- Purpose: hold a drone's folded arm still during transport. It must catch by itself when the arm is pushed home and let go to a firm pull, about 60 N.
- Datum: a point on the flat side of a frame beam. x points away from the beam, z runs along the folded arm, y is square to both.
- Arm: a painted aluminium tube, 45 mm across. Folded, its axis passes x = 72.8, y = 62.8 mm, within 3 degrees of z.
- The tube arrives moving toward the beam (-x), tilted 4.6 degrees toward -y.
- Beam: M4 threads at y = 3, z = ±15.5 mm. The screws are 8 mm long and need 4 mm of thread.
- Two of each aircraft's four are mounted upside down.
- Sun, rain, pesticide splash.
- 80,000 a year.

A clip that catches by itself needs a springy jaw, so I mould it in one piece from glass-filled nylon, PA6-GF30.

The eye is bored to 45.6 mm at mid-width, 0.3 mm clear of the tube all round there, with a 4 mm wall and 22 mm width. Draft adds 0.2 mm a side at the edges, but a tilt of 3 degrees shifts the tube 0.6 mm there, so it can press on one edge by about 0.1 mm, which the struts give. Its mouth faces the incoming tube and is turned 4.5 degrees to match the path. Between the lips it measures about 41 mm, so a 45 mm tube, guided straight in, has to lift the upper lip by some 6.9 mm and is then held behind it. The upper lip flares outward as a lead-in. The 60 N is an estimate to be tested.

Two struts, 21 mm apart at the foot, carry the eye out to the tube. The foot is 4 mm thick, which leaves the screws their 4 mm of thread.

The mould opens along the tube, with the parting at mid-width and 1 degree of draft on the eye and struts. The two 4.5 mm screw holes lie across that direction and are drilled afterwards.

The part in CadQuery (millimetres):

```python
"""Arm clip."""

import math
import cadquery as cq

RIGHT = (1, 0, 0)
UP = (0, 0, 1)
MID_Z = 579  # side beams and tube ends above the ground
MOTOR_X, MOTOR_Y = 703, 658
ARM_LENGTH = 660  # hinge to rotor axis
ARM_SPREAD, ARM_SLOPE = 42.5, 3  # front arms rise, rear arms fall
HINGE_CANT = 10  # rear arms fold over the front ones
FOLD = 135
BEAM_X = 174.5
BEAM_W = 25
PIVOT_Y = 29
TUBE_D = 45
CLIP_Y = 58
CLIP_W = 22
CLIP_FOOT = 4
CLIP_HALF = 16
CLIP_SCREWS = [(3, 15.5), (3, -15.5)]
CLIP_MOUTH = 16
CLIP_AIM = 4.5
JAW_T = 4


def arm_frame(sx, sy, lean, back=0):
    """On an arm's axis, back from its rotor; z leans toward the side that the arm folds to."""
    spread, slope, lean = map(math.radians, (ARM_SPREAD, ARM_SLOPE, lean))
    out = cq.Vector(sx * math.cos(spread) * math.cos(slope), sy * math.sin(spread) * math.cos(slope), sy * math.sin(slope))
    side = cq.Vector(sx * math.sin(spread), -sy * math.cos(spread), 0)
    up = out.cross(side) * (-sx * sy)
    origin = cq.Vector(sx * MOTOR_X, sy * MOTOR_Y, MID_Z) - out * back
    return cq.Location(cq.Plane(origin, out, up * math.cos(lean) + side * math.sin(lean)))


def spot(frame, point=(0, 0, 0)):
    return cq.Vector(*(frame * cq.Location(point)).toTuple()[0])


def heading(frame, way):
    return spot(frame, way) - spot(frame)


HINGE = arm_frame(1, -1, -HINGE_CANT, ARM_LENGTH)  # M4 rear right
PIVOT = HINGE * cq.Location((0, PIVOT_Y, 0))
TURN = cq.Location((0, 0, 0), UP, FOLD)
CLIP_TILT = math.degrees(math.asin(heading(HINGE * TURN, RIGHT).z))
CLIP = cq.Location((BEAM_X + BEAM_W / 2, -CLIP_Y, MID_Z), RIGHT, CLIP_TILT + 90)
FOLDED = CLIP.inverse * PIVOT * TURN * cq.Location((0, -PIVOT_Y, 0))
TUBE_AT, TUBE_WAY = spot(FOLDED), heading(FOLDED, RIGHT)
CLIP_EYE = TUBE_AT - TUBE_WAY * (TUBE_AT.z / TUBE_WAY.z)  # where the folded tube passes its clip


def clip_moulding():
    """Its sprung jaw holds the folded tube with an estimated 60 N."""
    x, y, r = CLIP_EYE.x, CLIP_EYE.y, TUBE_D / 2 + 0.3
    draft = math.tan(math.radians(1))

    # upper half, split at the mould's parting plane
    jaw = cq.Solid.makeCone(r + JAW_T, r + JAW_T - CLIP_W / 2 * draft, CLIP_W / 2, cq.Vector(x, y, 0))
    bore = cq.Solid.makeCone(r, r + CLIP_W * draft, CLIP_W, cq.Vector(x, y, 0))
    foot = (
        cq.Workplane("XY")
        .center(CLIP_FOOT / 2, 0)
        .rect(CLIP_FOOT, 2 * CLIP_HALF)
        .extrude(CLIP_SCREWS[0][1] + 6, taper=0.5)
    )
    lower_leg = (
        cq.Workplane("XY")
        .polyline([(3, -15.5), (x - 13, y - r), (x - 16, y - r + 2), (3, -10.5)])
        .close()
        .extrude(CLIP_W / 2, taper=1)
    )
    upper_leg = (
        cq.Workplane("XY")
        .polyline([(3, 10.5), (x - r, y - 3), (x - r - 3, y - 1), (3, 15.5)])
        .close()
        .extrude(CLIP_W / 2, taper=1)
    )
    clip = foot.union(lower_leg).union(upper_leg).union(cq.Workplane(obj=jaw)).cut(cq.Workplane(obj=bore))
    clip = clip.mirror("XY", union=True)

    mouth = [(0, -15), (2, -20), (3, -32), (40, -32), (40, 33), (17, CLIP_MOUTH), (0, CLIP_MOUTH)]  # with its lead-in
    aim = cq.Location((x, y, 0), UP, CLIP_AIM)
    below = cq.Workplane("XY", origin=(0, 0, -CLIP_W)).polyline(mouth).close().extrude(CLIP_W, taper=1).val()
    # sharp-cornered above the parting plane
    rim = cq.Wire.makePolygon([cq.Vector(*p) for p in mouth], close=True)
    throat = rim.offset2D(-CLIP_W * draft, "intersection")[0]
    above = cq.Solid.makeLoft([rim.moved(cq.Location((0, 0, CLIP_W))), throat], True)
    for tool in (below, above):
        clip = clip.cut(cq.Workplane(obj=tool.moved(aim)))
    return clip


screw_holes = cq.Workplane("YZ", origin=(-1, 0, 0)).pushPoints(CLIP_SCREWS).circle(4.5 / 2).extrude(CLIP_FOOT + 2)

result = clip_moulding().cut(screw_holes)
```
